A driverless pallet truck for −30 °C stores has an upright, lengthwise frame member on each side. It ties the lift linkage and a sprung caster to the deck. Datum: x from the body's front, y from the centre plane, z from the floor, in mm.

- Inner face at y 201. Deck underside at z 287, with a slot for this part at x 528 to 644.
- A cross beam is welded to the inner face at x 540 to 640, z 207 to 287.
- Crank pin, 25 diameter, at x 542, z 112: up to 7 kN, shared with another lug.
- Link pin, 16 diameter, at x 562, z 400: 5 kN.
- Caster hinge pin, 16 diameter, at x 185, z 202.
- Two M12 × 1 switches at x 623, z 355 and 445.
- The caster's top plate reaches y 211 at x 337 to 447 and rises to z 217. Its 150 wheel sweeps a 122 radius about x 392, y 266. At full bump its hinged shelf tilts, and at axle height the wheel then sweeps about x 401, with its axle up to z 95 and its top at z 170.
- Stay within x 140 to 650 and below z 485.
- 120 a year.

Three pivots at very different heights must keep their spacing, so I put them all in one flat plate: 12 mm S235J2, laser cut. The pin holes are reamed in line after welding, because the weld pulls the plate.

The lower edge runs at z 225 over the caster, 8 mm above its top plate at full bump. Behind it the plate drops to z 78 around the crank pin. That part starts at x 516 up to z 130, and its edge leans forward above. At full bump the tilting shelf carries the wheel back, and at the plate's outer face it reaches x 511, which leaves 5 mm. It does so near axle height, at about z 100; higher up the wheel curves away faster than the edge leans. In front, a short leg goes down to z 180 for the hinge pin.

The link pin lies above the deck, so a horn 116 mm wide passes up through the slot to z 464. The link's 5 kN acts 105 mm above the deck: 525 N m on 12 × 116²/6 = 26,900 mm³ is 20 MPa. The same horn has room for both tapped switch holes. The inside corners below the deck are rounded, with 30 mm where the plate drops behind the caster.

CAD program (build123d, mm):

```python
"""Tower. Runs under the deck and carries a caster's hinge, a crank and an upper link.

Drawn at its place in x and z, but about its own middle plane, which stands 207 from the truck's centre plane.
"""

import math
from build123d import *

SIDES = (-1, 1)
PLATE = 8
DECK_Z = 295
CHASSIS_X = (146, 644)
UNDER_DECK = DECK_Z - PLATE
TOWER_T = 12
TOWER_Z = 225
REAR_HORN = (528, 464)  # an upstand through the deck
CASTER_TOP = 190
CASTER_SHELF_T = 12
HINGE_X = 185
CASTER_SHIM_T = 2
CASTER_SHIMS = 3
SHELF_UNDER = CASTER_TOP + CASTER_SHIMS * CASTER_SHIM_T
HINGE_AT = (HINGE_X, SHELF_UNDER + CASTER_SHELF_T / 2)
HINGE_LUG_X = 210
HINGE_LUG_Z = 180
LIFT = 120
ARM = 145
ARM_ANGLE = math.degrees(math.asin(LIFT / 2 / ARM))
CRANK_PIVOT = (674, 52)
LINK_PIVOT = (694, 340)
CRANK_THROW = 40.5
CRANK_THROW_ANGLE = 20
LINK_R, LIFT_SWITCH_R, LIFT_SWITCH_LAP = 18, 76, 2  # the link's edge laps each switch's centre at its end of the stroke


def polar(centre, radius, degrees):
    return centre[0] + radius * math.cos(math.radians(degrees)), centre[1] + radius * math.sin(math.radians(degrees))


def shifted(points, by):
    return [(x + by[0], y + by[1]) for x, y in points]


CRANK_ARM = polar((0, 0), ARM, 180 - ARM_ANGLE)
CRANK_EYE = polar((0, 0), CRANK_THROW, CRANK_THROW_ANGLE)
CRANK_ANCHOR, ROD_PIN = shifted([CRANK_ARM, CRANK_EYE], CRANK_PIVOT)
LINK_ANCHOR = polar(LINK_PIVOT, ARM, 180 - ARM_ANGLE)
LIFT_SWITCHES = [polar(LINK_ANCHOR, LIFT_SWITCH_R, s * (ARM_ANGLE + math.degrees(math.asin((LINK_R - LIFT_SWITCH_LAP) / LIFT_SWITCH_R)))) for s in SIDES]


def outline(*corners, mode=Mode.ADD):
    """Sketches a polygon; a third number rounds that corner."""
    with BuildSketch() as shape:
        Polygon(*[corner[:2] for corner in corners], align=None)
        for corner in corners:
            if len(corner) > 2:
                fillet(shape.vertices().sort_by_distance((*corner[:2], 0))[0], corner[2])
    add(shape.sketch, mode=mode)


def holes(d, points):
    with Locations(*points):
        Circle(d / 2, mode=Mode.SUBTRACT)


front, rear = CHASSIS_X
with BuildPart() as tower:
    with BuildSketch(Plane.XZ):
        outline((front, HINGE_LUG_Z), (HINGE_LUG_X, HINGE_LUG_Z, 15), (HINGE_LUG_X, TOWER_Z, 10), (490, TOWER_Z, 30), (516, 130, 30), (516, 78, 20), (rear, 78),
                (rear, REAR_HORN[1], 10), (*REAR_HORN, 30), (REAR_HORN[0], UNDER_DECK), (front, UNDER_DECK))
        holes(25, [CRANK_ANCHOR])
        holes(16, [LINK_ANCHOR, HINGE_AT])
        holes(12, LIFT_SWITCHES)
    extrude(amount=TOWER_T / 2, both=True)

result = tower.part
```
